Each end of a hollow porcelain column, which holds up a circuit breaker's live head, needs a metal fitting that bolts it to a flat plate. From the joint face, with which the porcelain's end must lie flush, the gravelled porcelain head is 226 mm in diameter for 95 mm, the first shed begins at 110 mm, and the fitting is held by cement about 10 mm thick; the plate takes six M16 bolts, evenly spaced on 345 mm, with 30 mm washers, and seals on the porcelain itself. The joint carries 4.9 kN m of bending from the line and 15 kN of gas force, outdoors from -30 to +40 °C, and 1800 fittings are needed a year.

The worst bolt takes 4 x 4.9 kN m / (6 x 0.345 m) = 9.5 kN from bending and 2.5 kN from the gas, so 12 kN.

I cast a flange with a tall socket in A356 and machine it. The socket's bore is 246 mm and its height 95 mm, which stops short of the first shed. Two grooves, 20 mm wide at the mouth and 3 mm deep, key the cement, since a smooth bore would hold only by adhesion.

The flange is 400 mm across and 28 mm thick under the bolts. They stand 22.5 mm outside the root of the socket's wall, which bends the flange there with about 13 MPa. The wall is thicker at its root, with a 6 mm fillet there.

For the mould, the rim has 2° of draft. Spot faces of 33 mm give the washers a flat seat on the cast surface.

CAD program (OpenSCAD, mm):

```openscad
// Column flange.

$fn = 240;

CLEAR_16 = 17.5;  // clearance hole
DRAFT = 2;
SPOT_FACE = 1.5;
COLUMN_HEAD = 226;
// two grooves in each flange key the cement
CEMENT = 10;
KEY_W = 10;
KEY_DEEP = 3;
GROOVES = [66, 28];  // heights of their middles
COLUMN_FLANGE_D = 400;
COLUMN_FLANGE_T = 28;
COLUMN_FLANGE_H = 95;
COLUMN_SOCKET = 284;
COLUMN_PCD = 345;
FLANGE_BOLTS = 6;
SEAT_D_16 = 33;  // spot face
ARC_STEPS = 16;
eps = 0.01;

function drafted(height) = height * tan(DRAFT);

function unit(v) = v / norm(v);

// Points of the arc that rounds corner p between its neighbours a and b.
function rounded(a, p, b, r) =
    let (
        u = unit(a - p),
        v = unit(b - p),
        half = acos(u * v) / 2,
        centre = p + unit(u + v) * r / sin(half),
        from = p + u * r / tan(half) - centre,
        start = atan2(from[1], from[0]),
        sweep = sign(cross(v, u)) * (180 - 2 * half)
    )
    [for (k = [0 : ARC_STEPS])
        let (angle = start + sweep * k / ARC_STEPS)
        centre + r * [cos(angle), sin(angle)]];

module bolt_circle(pcd, count = FLANGE_BOLTS, start = 0) {
    for (k = [0 : count - 1])
        rotate([0, 0, start + k * 360 / count])
            translate([pcd / 2, 0, 0])
                children();
}

// The bore of a flange, from the top down, with the grooves that key the cement; the porcelain's head is gravelled.
function socket_wall(head, height) =
    let (bore = head / 2 + CEMENT)
    [
        [bore, height],
        for (z = GROOVES) each [
            [bore, z + KEY_W],
            [bore + KEY_DEEP, z + KEY_W / 2],
            [bore + KEY_DEEP, z - KEY_W / 2],
            [bore, z - KEY_W]
        ],
        [bore, 0]
    ];

module column_flange_casting() {
    socket = COLUMN_SOCKET / 2;
    rim = COLUMN_FLANGE_D / 2;
    top = COLUMN_FLANGE_T + SPOT_FACE;
    wall = socket_wall(COLUMN_HEAD, COLUMN_FLANGE_H);

    foot = [rim, 0];
    edge = [rim - drafted(top), top];
    root = [socket + 8, top];
    lip = [socket, COLUMN_FLANGE_H];

    rotate_extrude()
        polygon(concat(
            [foot],
            rounded(foot, edge, root, 5),
            rounded(edge, root, lip, 6),
            rounded(root, lip, wall[0], 10),
            wall
        ));
}

difference() {
    column_flange_casting();
    bolt_circle(COLUMN_PCD, start = 30) {
        union() {
            translate([0, 0, COLUMN_FLANGE_T])
                cylinder(d = SEAT_D_16, h = COLUMN_FLANGE_H - COLUMN_FLANGE_T);
            translate([0, 0, -eps])
                cylinder(d = CLEAR_16, h = COLUMN_FLANGE_T + 2 * eps);
        }
    }
}
```
